- The fixed middle panel of a drop-leaf table, 400 a year. A leaf is hinged to each long side.
- Datum: centre of the underside; x along the joints, y across.
- Frame below: four legs reaching x ±287, y ±120, and two long aprons at y ±89. Six 4 mm screws rise from the aprons at x 0 and ±200, standing 14.5 mm proud.
- Leaves: 660 mm long and 18 mm thick, level with this panel when raised, with their edges at y ±126.2. The joint gap is 1.2 mm.
- Four hinges centred at x ±267, pins at y ±125.6. Each has three 3.5 x 16 screws through a 2 mm plate: two 13 mm inward of the pin at ±17 mm along it, one 18 mm inward at the centre.
- Pine edging, 0.6 mm thick, covers all four edges.
- Load: 1,000 N at the centre.
- Heated rooms, where the surface must stay flat.

The panel must stay level with its leaves through the seasons and hold short screws from below. Pine-faced plywood does both, and since it hardly moves, the frame screws need no slots. The 18 mm stock thickness matches the leaves.

With edging on, the panel has to measure 660 x 250 mm, so the sheet is routed to 658.8 x 248.8 mm. It overhangs the legs by 43 mm at the ends and 5 mm at the sides.

It is machined face down, with every pilot in the same set-up. Pilots are 15 mm deep and leave 3 mm under the show face: 2.4 mm in diameter for the hinges and 2.7 mm for the frame screws. The outer hinge screws stand 11.8 mm from the plywood's edge, 3.4 screw diameters, which guards against splitting out.

A 1.4 mm bevel round the upper edge carries on across the edging.

CAD program (FreeCAD, mm):

```python
"""Top."""

import FreeCAD as App
import Part
from FreeCAD import Vector

LENGTH, TOP_W = 660, 250
PANEL_T = 18  # a stock sheet that takes the hinge screws
LIP_T = 0.6
LIP_BEVEL = 2
PANEL_BEVEL = LIP_BEVEL - LIP_T
JOINT_GAP = 1.2  # between the top and a raised leaf
LEG, LEG_X, LEG_Y = 44, 265, 98
RAIL_T = 18
LONG_SPAN = 2 * LEG_X - LEG
RAIL_OFF = RAIL_T / 2  # one face of each rail lies on the leg's centre line
HINGE_L = 50
LEAF_HINGE_HOLES = ((13, -17), (18, 0), (13, 17))
LEAF_HINGE_X = (LONG_SPAN + HINGE_L) / 2 - 1  # the hinge reaches 1 mm past the leg's inner face
LEAF_PIN_Y = -(TOP_W + JOINT_GAP) / 2
PILOT_D = 2.4
TOP_PILOT_D = 2.7
TOP_SCREW_X, TOP_SCREW_Y = (-200, 0, 200), LEG_Y - RAIL_OFF
PILOT_DEEP = 15
DRILL_POINT = 0.3  # length of a 118 degree point, in diameters
TOP_PILOTS = [(x, s * TOP_SCREW_Y) for s in (-1, 1) for x in TOP_SCREW_X]
TOP_HINGE_PILOTS = [(e * LEAF_HINGE_X + v, s * (LEAF_PIN_Y + u)) for s in (-1, 1) for e in (-1, 1) for u, v in LEAF_HINGE_HOLES]


def drilled(points, d, deep=PILOT_DEEP):
    """Blind holes from the points up +z, deep to the drill's tip."""
    tip = DRILL_POINT * d
    hole = Part.makeCylinder(d / 2, deep - tip).fuse(
        Part.makeCone(d / 2, 0, tip, Vector(0, 0, deep - tip))
    )
    return [hole.translated(Vector(x, y, 0)) for x, y in points]


length, width = LENGTH - 2 * LIP_T, TOP_W - 2 * LIP_T
top = Part.makeBox(length, width, PANEL_T, Vector(-length / 2, -width / 2, 0))
top = top.makeChamfer(PANEL_BEVEL, [e for e in top.Edges if e.CenterOfMass.z > PANEL_T - 0.01])
top = top.cut(drilled(TOP_HINGE_PILOTS, PILOT_D) + drilled(TOP_PILOTS, TOP_PILOT_D))

result = top
Part.show(result)
```
